- Covers the wrist half of a robot's forearm plate, hiding cables and letting a motor's heat out.
- Datum: wrist drive's axis (0, 0), plate's outer face z = 0, X back along the forearm.
- Plate: R55.5 round the axis, straight flanks at y = ±55.5. M3 threads at (-49.5, 0), (-16.9, ±46.5), (65, ±49.5); M4 at (156.7, ±22.5).
- Another cover meets it at x = 165.
- The next link's cover, R48.5 about an axis 106 mm away, swings round the datum in the same layer.
- Cable clamps stand 9.6 mm high on the plate.
- Height limit 30 mm, because the arm passes between uprights.
- IP20, indoors, black. Removed for service.
- Two a year, one for each side of the arm.

Two covers a year rule out a mould, and the domed vent rules out bent sheet, so it is PA12, printed from powder and painted.

The shell has 2.5 mm walls and stands 16.5 mm high, leaving 4.4 over the cable clamps. Its round end follows the plate at R55.5, so the next link's cover passes with 2 mm to spare. The upper edges are rounded to 14 mm, so that nothing catches on the uprights.

Over the motor a Ø48 dome rises 5 mm more. Its fifty Ø3.3 holes let air out and are far too small for a finger.

Along the rim the M3 heads sink to 8 mm above the plate, into solid columns, so tightening doesn't squash the shell. Two M4 screws hold the flat end, where there is no wall to stiffen it: the cover is open toward its neighbour and stops 0.4 short of the joint line. Screw holes are 0.4 wider than usual for print tolerance.

The model, in CadQuery:

```python
"""Forearm wrist cover."""

from math import asin, cos, degrees, radians, sin
import cadquery as cq


def polar(radius, angle):
    return (radius * cos(radians(angle)), radius * sin(radians(angle)))


def ring_of(diameter, count):
    return [polar(diameter / 2, 360 * k / count) for k in range(count)]


def both_sides(*points):
    return [(x, side * y) for x, y in points for side in (1, -1)]


FORE_LENGTH = 335
PRINT_HOLE = 0.4
CLEAR = {2: 2.4, 2.5: 2.9, 3: 3.4, 4: 4.5, 5: 5.5, 6: 6.6}
WALL = 2.5
VENT_DIAMETER = 48
VENT_RISE = 5
VENT_RINGS = ((0.85, 20), (0.63, 15), (0.41, 10), (0.18, 5))  # share of the vent's diameter, holes
VENT_HOLE = 3.3
RIM_BOSS, RIM_RECESS = 9, 6.4
FACE_BOSS, FACE_RECESS, FACE_RECESS_DEPTH = 10, 8.2, 1.5
FORE_RADIUS, FORE_COVER_HEIGHT, FORE_COVER_EDGE = 55.5, 16.5, 14
FORE_SEAM, SEAM_GAP = 170, 0.8
SEAM_SCREW = (8.3, 22.5)  # from the seam, from the middle


def fore_half_screws(length, side_screw):
    """Rim screws and seam screws of one half of the forearm's cover, from its axis."""
    return [polar(49.5, 180 + a) for a in (0, 70, -70)] + both_sides((side_screw, 49.5)), both_sides((length - SEAM_SCREW[0], SEAM_SCREW[1]))


WRIST_HALF = (FORE_LENGTH - FORE_SEAM, 65)


def bore(points, diameter, mouth, end):
    """Cylinders along z from one level to another."""
    return (
        cq.Workplane("XY", origin=(0, 0, mouth))
        .pushPoints(points)
        .circle(diameter / 2)
        .extrude(end - mouth)
    )


def vent_dome(diameter, z):
    """The ball whose cap stands on the level z."""
    radius = (diameter ** 2 / 4 + VENT_RISE ** 2) / (2 * VENT_RISE)
    return radius, z + VENT_RISE - radius


def rounded_slab(foot, inset=0.0):
    """The outside of a cover or, with an inset, its room. The edge at x = foot stays square."""
    side = FORE_RADIUS - inset
    top = FORE_COVER_HEIGHT - inset
    slab = (
        cq.Workplane("XY")
        .moveTo(0, side)
        .threePointArc((-side, 0), (0, -side))
        .lineTo(foot, -side)
        .lineTo(foot, side)
        .close()
        .extrude(top)
        .faces(">Z")
        .edges("not >X")
        .fillet(FORE_COVER_EDGE - inset)
    )
    radius, z = vent_dome(VENT_DIAMETER, FORE_COVER_HEIGHT)
    dome = cq.Workplane("XY", origin=(0, 0, z)).sphere(
        radius - inset, angle1=degrees(asin((top - 0.5 - z) / (radius - inset)))
    )
    return slab.union(dome)


FORE_RECESS = 8


def forearm_cover(length, side_screw):
    """A printed shell on z = 0 with rounded edges, a domed vent and sunk screws."""
    rim, seam = fore_half_screws(length, side_screw)
    height = FORE_COVER_HEIGHT
    room = (
        rounded_slab(length, WALL)
        .cut(bore(rim, RIM_BOSS, 0, height))
        .cut(bore(seam, FACE_BOSS, 0, height))
    )
    vent_holes = [p for share, count in VENT_RINGS for p in ring_of(share * VENT_DIAMETER, count)]
    return (
        rounded_slab(length - SEAM_GAP / 2)
        .cut(room)
        .cut(bore(rim, CLEAR[3] + PRINT_HOLE, 0, height))
        .cut(bore(rim, RIM_RECESS, FORE_RECESS, height + 1))
        .cut(bore(seam, CLEAR[4] + PRINT_HOLE, 0, height))
        .cut(bore(seam, FACE_RECESS, height - FACE_RECESS_DEPTH, height))
        .cut(bore(vent_holes, VENT_HOLE, height - 2 * WALL, height + 2 * VENT_RISE))
    )


result = forearm_cover(*WRIST_HALF)
```
